The fixed core of a 60 mm outrunner motor joins stator, bearings and motor mount. Heights count from its foot, which sits in a 42.2 mm recess of the mount and takes four M3 screws from below on a 32 mm circle. The stator, 10 mm thick, has a 22 mm bore with one flat 10.2 mm from the axis, and its lower face must lie at 9 mm; two ball bearings, 8 by 16 by 5 mm, carry the shaft, and the rotating cap passes at 20.8 mm, with a 0.8 mm preload washer between it and the upper bearing. The winding's three tails run down past the flange through holes in the mount, 23.5 mm from the axis and 30 degrees apart; the middle one lies in line with the stator's flat, midway between two screws. The base passes on 50 N of thrust and 1.5 N m of torque, and carries heat from the windings to the mount. Yearly need: 360, for dry outdoor use.

Everything here is round and must share one axis, so the base is turned, from 6061-T6, which also conducts heat well.

- The bearings sit flush in the two ends of a 20 mm long body. That spreads them as far as the height allows, 15 mm between centres.
- Their seats are 15.99 mm, a light press for the outer rings. Between them the bore narrows to 14 mm and leaves a 1 mm shoulder for each ring.
- The neck is 22 mm across. Above a 25 mm shoulder at height 9 the stator rests and is bonded: 1.5 N m at 11 mm radius is 136 N on some 690 mm² of glue, or 0.2 MPa.
- A milled flat on the neck clocks the stator, so its tails meet their holes. It still leaves 2.2 mm of wall beside the upper bearing.
- The flange, 42 by 5 mm, centres in the recess and gives the M3 screws 5 mm of thread.

The part in CadQuery (millimetres):

```python
"""Motor base."""

import math
import cadquery as cq

BASE_D, BASE_FLANGE, BASE_SHOULDER_D, BASE_NECK_D, BASE_TOP, BASE_BORE = 42, 5, 25, 22, 20, 14
NECK_FLAT = 10.2  # it clocks the stator's tails to their holes
MOTOR_SCREWS = [(16 * math.cos(a), 16 * math.sin(a)) for a in (math.radians(45 + 90 * k) for k in range(4))]
BEARING_D = 16
BEARING_W = 5
STATOR_Z = 9

BASE_OUTSIDE = [(BASE_NECK_D / 2 - 0.5, BASE_TOP), (BASE_NECK_D / 2, BASE_TOP - 0.5), (BASE_NECK_D / 2, STATOR_Z), (BASE_SHOULDER_D / 2, STATOR_Z),
                (BASE_SHOULDER_D / 2, BASE_FLANGE), (BASE_D / 2, BASE_FLANGE), (BASE_D / 2, 0)]
SEAT_R = (BEARING_D - 0.01) / 2  # M7
BASE_UPPER_SEAT = [(SEAT_R + 0.3, BASE_TOP), (SEAT_R, BASE_TOP - 0.3), (SEAT_R, BASE_TOP - BEARING_W), (BASE_BORE / 2, BASE_TOP - BEARING_W)]
BASE_LOWER_SEAT = [(r, BASE_TOP - z) for r, z in BASE_UPPER_SEAT]

body = (
    cq.Workplane("XZ")
    .polyline([*BASE_OUTSIDE, *BASE_LOWER_SEAT, *BASE_UPPER_SEAT[::-1]])
    .close()
    .revolve(360, (0, 0, 0), (0, 1, 0))
)
flat = cq.Workplane("XY", origin=(NECK_FLAT, 0, STATOR_Z)).box(
    BASE_D, 2 * BASE_D, BASE_TOP - STATOR_Z, centered=(False, True, False)
)
screw_holes = cq.Workplane("XY").pushPoints(MOTOR_SCREWS).circle(3 / 2).extrude(BASE_FLANGE)

result = body.cut(flat).cut(screw_holes)
```
